This is the last gear in a transfer switch's drive. It turns the switch through a dog clutch that opens for hand operation. Heights are from the gearbox floor, in mm.

- Driving pinion: 12 teeth, module 1.5, 20°, shifted 0.3 modules, from 3.3 to 13.5; centre distance 43.95; reduction 3.83 to 1.
- It runs free on a 17.94 mm journal, in a bush 20 mm outside and 15 mm long. A collar behind it ends at 3.7.
- A 57 mm wheel turns on the pinion's axis, from 13.5 to 20.3.
- Lid: from 20.5 to 23.5, with a 26 mm bore that steadies the wheel.
- Clutch ring, engaged: face at 27.5, with two 55° dogs reaching back to 24, 20 mm inside and 25.9 outside. It must be able to run 70° ahead.
- The case leaves 73 mm for the teeth.
- Torque: up to 15.8 N m.
- 12,000 a year.

Wheel, hub and clutch dogs are one piece of sintered steel, because they lie along one axis and can be pressed together. The journal for the lid is then turned, the piece is hardened for teeth and dogs, and the journal and the bore for the bush are ground.

- The reduction gives 46 teeth, 72 mm over their tips. The face is 9 mm wide, within the pinion's length.
- The neighbouring wheel comes within 43.95 - 28.5 = 15.45 mm of the axis, so the hub in front of the teeth is 29 mm across.
- At the lid it steps down to 25.9 mm. The step can't pass the 26 mm bore, which keeps the wheel in place.
- Two dogs of 55°, against two more on the ring, leave 180 - 110 = 70° of play. At 15.8 N m each carries 690 N on 2.95 x 3.3 mm, or 71 MPa.
- A 2 mm recess on each side thins the web to 5 mm.

The part in FreeCAD (millimetres):

```python
"""Output wheel. Runs free on its journal; its hub turns in the lid and ends in two dogs.

z = 0 is the wheel's back, 3.8 mm above the gearbox floor. GEAR_RIM, LID_FACE, GEAR_FRONT, WHEEL_BACK and HUB_FACE
count from the switch's mounting plate, 172.5 mm behind that floor.
"""

import FreeCAD as App
import Part
from FreeCAD import Vector
from math import acos, cos, degrees, pi, radians, sin, tan


def polar(radius, angle):
    return Vector(radius * cos(radians(angle)), radius * sin(radians(angle)), 0)


ROOT = 1
PLAY = 0.3  # by which the hub's face stands out in front of the lid
JOURNAL = 18
STAGES = ((0.8, 12, 54), (1, 12, 55), (1.5, 12, 46))  # module, pinion, wheel
PRESSURE_ANGLE = 20
WHEEL_BUSH = (20, JOURNAL, 15)
GEAR_RIM = 193
LID_FACE = 196
GEAR_FRONT = GEAR_RIM - 0.2
WHEEL_BACK = 176.3
WHEEL_W = 9
HUB_D, HUB_PLAY, HUB_COLLAR, HUB_FACE, DOG_H, DOG_ANGLE = 26, 0.1, 29, LID_FACE + PLAY, 3.5, 55


def teeth(module, count, shift):
    """A spur gear's involute outline, with a tooth on +x, round roots and 0.15 modules of backlash in a pair."""
    pitch, pressure = module * count / 2, radians(PRESSURE_ANGLE)
    tip, working, root = (pitch + module * (shift + height) for height in (1, -1, -1.3))
    base, step = pitch * cos(pressure), 360 / count
    foot = max(base, working)

    def flank(r, side, centre):
        roll = acos(min(base / r, 1))
        half = (pi / 2 + 2 * shift * tan(pressure) - 0.075) / count + tan(pressure) - pressure - tan(roll) + roll
        return polar(r, centre + side * degrees(half))

    edges = []
    for k in range(count):
        a = k * step
        if foot > working:
            edges.append(Part.makeLine(flank(working, -1, a), flank(foot, -1, a)))
        edges.append(Part.Arc(*(flank(r, -1, a) for r in (foot, (foot + tip) / 2, tip))).toShape())
        edges.append(Part.Arc(flank(tip, -1, a), polar(tip, a), flank(tip, 1, a)).toShape())
        edges.append(Part.Arc(*(flank(r, 1, a) for r in (tip, (foot + tip) / 2, foot))).toShape())
        if foot > working:
            edges.append(Part.makeLine(flank(foot, 1, a), flank(working, 1, a)))
        edges.append(Part.Arc(flank(working, 1, a), polar(root, a + step / 2), flank(working, -1, a + step)).toShape())
    return Part.Face(Part.Wire(edges))


def web_recess(face, way, depth, inner, outer):
    """The hollow between a wheel's hub and its rim, sunk from face in the direction way (1 up, -1 down)."""
    lean = depth / 4
    start, axis = Vector(0, 0, face - way * depth), Vector(0, 0, way)
    hollow = Part.makeCone(outer + lean, outer - lean, 2 * depth, start, axis)
    hollow = hollow.cut(Part.makeCone(inner - lean, inner + lean, 2 * depth, start, axis))
    floor = face + way * depth
    corners = [e for e in hollow.Edges if type(e.Curve) == Part.Circle and abs(e.Curve.Center.z - floor) < 0.01]
    return hollow.makeFillet(ROOT, corners)


hub = HUB_FACE - WHEEL_BACK
module, _, count = STAGES[2]

wheel = teeth(module, count, 0).extrude(Vector(0, 0, WHEEL_W))
wheel = wheel.fuse(Part.makeCylinder(HUB_COLLAR / 2, GEAR_FRONT - WHEEL_BACK))
wheel = wheel.fuse(Part.makeCylinder((HUB_D - HUB_PLAY) / 2, hub + DOG_H)).removeSplitter()
wheel = wheel.cut(Part.makeCylinder(WHEEL_BUSH[0] / 2, hub + DOG_H))

# Two opposite clutch dogs, the first beginning on +x: cut the gaps between them
gap = Part.makeCylinder(HUB_COLLAR, DOG_H, Vector(0, 0, hub), Vector(0, 0, 1), 180 - DOG_ANGLE)
for angle in (DOG_ANGLE, DOG_ANGLE + 180):
    wheel = wheel.cut(gap.rotated(Vector(0, 0, 0), Vector(0, 0, 1), angle))

for face, way in ((0, 1), (WHEEL_W, -1)):
    wheel = wheel.cut(web_recess(face, way, 2, HUB_COLLAR / 2 + 2, 28.5))

result = wheel.removeSplitter()
Part.show(result)
```
